Where each arm of a spraying drone enters its body, hose water and spray must be kept out of the narrow gap round the tube. The tube is 40 mm in diameter and smooth, but its end is turned to 39.75 mm to fit the socket; this seat runs 0.5 mm out of the mouth and rises to the full 40 mm over the next 0.5 mm. The tube leaves a flat socket mouth, 50 mm across outside, whose bore has a chamfer reaching 41.4 mm. The seal is pushed along the tube against that mouth before the arm is used, and it must stay there by itself through vibration, sun and farm chemicals. Nothing else is near it on the tube, and 12,000 are needed a year.

A ring that grips the tube needs no groove, clip or glue. EPDM suits it, since it bears sun, water and most spray chemicals, and it is pressed in a simple two-part mould.

The bore is 39.4 mm, so the ring is stretched by 0.6 mm, or 1.5%, on the full tube, where 3 of its 4 mm lie. That holds it in place and still lets a hand push it along. Its flat face is 49.2 mm across, just inside the socket's edge, and covers the chamfer.

It is 4 mm long, enough to stay square on the tube. The outer edge is bevelled by 1.5 mm, and a small chamfer breaks the edge where the bore meets the flat face. It is a splash guard, not a pressure seal.

The part in CadQuery (millimetres):

```python
"""Root collar. A splash collar, stretched on the tube against the socket's mouth."""

import cadquery as cq

ARM_D = 40.0
MOUTH_D = 50.0
COLLAR_L, COLLAR_GRIP = 4.0, 0.6

bore, rim = (ARM_D - COLLAR_GRIP) / 2, MOUTH_D / 2

# (radius, height) corners, revolved about Z
result = (
    cq.Workplane("XZ")
    .polyline([
        (bore + 0.5, 0),
        (rim - 0.4, 0),
        (rim - 0.4, COLLAR_L - 1.5),
        (rim - 1.9, COLLAR_L),
        (bore, COLLAR_L),
        (bore, 0.5),
    ])
    .close()
    .revolve(360, (0, 0, 0), (0, 1, 0))
)
```
